This is the iron of a universal motor's armature. It turns at up to 25,000 rpm in a two-pole stator with a 38.2 mm bore and a length of 67 mm, and passes on 0.4 N m.

An insulating sleeve is moulded into its bore, round a 12 mm shaft, and needs a wall of at least 1 mm. The sleeve must not turn in the iron. The commutator has 24 bars and so 24 coils, each of 12 turns of 0.57 mm wire, wound by machine and closed in with strips of aramid paper 0.25 mm thick. Slots may be filled to half at most. All edges that touch wire get an epoxy coat.

We build 20,000 armatures a year.

In a two-pole field at 25,000 rpm the iron is remagnetised about 417 times a second, so solid steel would overheat. I stamp 0.5 mm sheets of M400-50A and interlock 134 of them to 67 mm.

The outside is 37.5 mm, which leaves an air gap of 0.35 mm. Twelve slots take two coils' worth of bars each. A slot holds 48 wires, or 12.2 mm2 of copper, in about 27 mm2, so it is just under half full. The teeth between the slots are 2.85 mm wide with parallel sides, so the flux finds the same width all the way down.

The slot's mouth is 1.8 mm, enough for the wire. The tooth tips beside it are 1 mm thick and hold the paper strips against the spin. Corners are rounded by 0.5 mm for the coating. The bore is 14.4 mm, for 1.2 mm of sleeve, and four small round notches key it.

The part in FreeCAD (millimetres):

```python
"""Rotor stack. The shaft runs along x, which is counted from the face of the motor's front collar; the stack starts at x = 62."""

import math

import FreeCAD as App
import Part
from FreeCAD import Vector

STACK_X = 62
STACK_L = 67
ROTOR_R = 18.75
SLOTS = 12
SLOT_R = (12.6, 17.75)
TOOTH_W = 2.85
STACK_BORE = 14.4

ORIGIN = Vector(0, 0, 0)
AXIS = Vector(0, 0, 1)


def across(x):
    """Placement that lays a shape's z axis along the shaft, with its base at x."""
    turn = App.Rotation(Vector(0, 1, 0), Vector(0, 0, 1), Vector(1, 0, 0))
    return App.Placement(Vector(x, 0, 0), turn)


def polar(shape, count, start=0):
    return [shape.rotated(ORIGIN, AXIS, start + i * 360 / count) for i in range(count)]


def stack_bore():
    """Four notches key the stack to the insulation that is moulded into it."""
    bore = Part.makeCylinder(STACK_BORE / 2, STACK_L)
    notch = Part.makeCylinder(0.5, STACK_L, Vector(-STACK_BORE / 2, 0, 0))
    return bore.multiFuse(polar(notch, 4))


def rotor_slots(top):
    half = math.pi / SLOTS
    # Corners of a slot centred on +x, between two parallel-sided teeth
    a = half - math.asin(TOOTH_W / 2 / SLOT_R[0])
    x, y = SLOT_R[0] * math.cos(a), SLOT_R[0] * math.sin(a)
    w = top * math.tan(half) - TOOTH_W / 2 / math.cos(half)

    floor = Part.Arc(Vector(x, y, 0), Vector(SLOT_R[0], 0, 0), Vector(x, -y, 0)).toShape()
    sides = Part.makePolygon([
        Vector(x, -y, 0),
        Vector(top, -w, 0),
        Vector(top, w, 0),
        Vector(x, y, 0),
    ])
    profile = Part.Wire([floor] + sides.Edges)
    slot = Part.Face(profile).extrude(Vector(0, 0, STACK_L))
    corners = [e for e in slot.Edges if e.BoundBox.ZLength > STACK_L / 2]
    slot = slot.makeFillet(0.5, corners)
    return polar(slot, SLOTS, 180 / SLOTS)


# The cylinder's seam is turned into a slot mouth
stack = Part.makeCylinder(ROTOR_R, STACK_L).rotated(ORIGIN, AXIS, 180 / SLOTS)
stack = stack.cut(stack_bore())
stack = stack.cut(rotor_slots(SLOT_R[1]))
mouth = Part.makeBox(4, 1.8, STACK_L, Vector(ROTOR_R - 4 / 2, -1.8 / 2, 0))
stack = stack.cut(polar(mouth, SLOTS, 180 / SLOTS))
stack.Placement = across(STACK_X)

result = stack
Part.show(result)
```
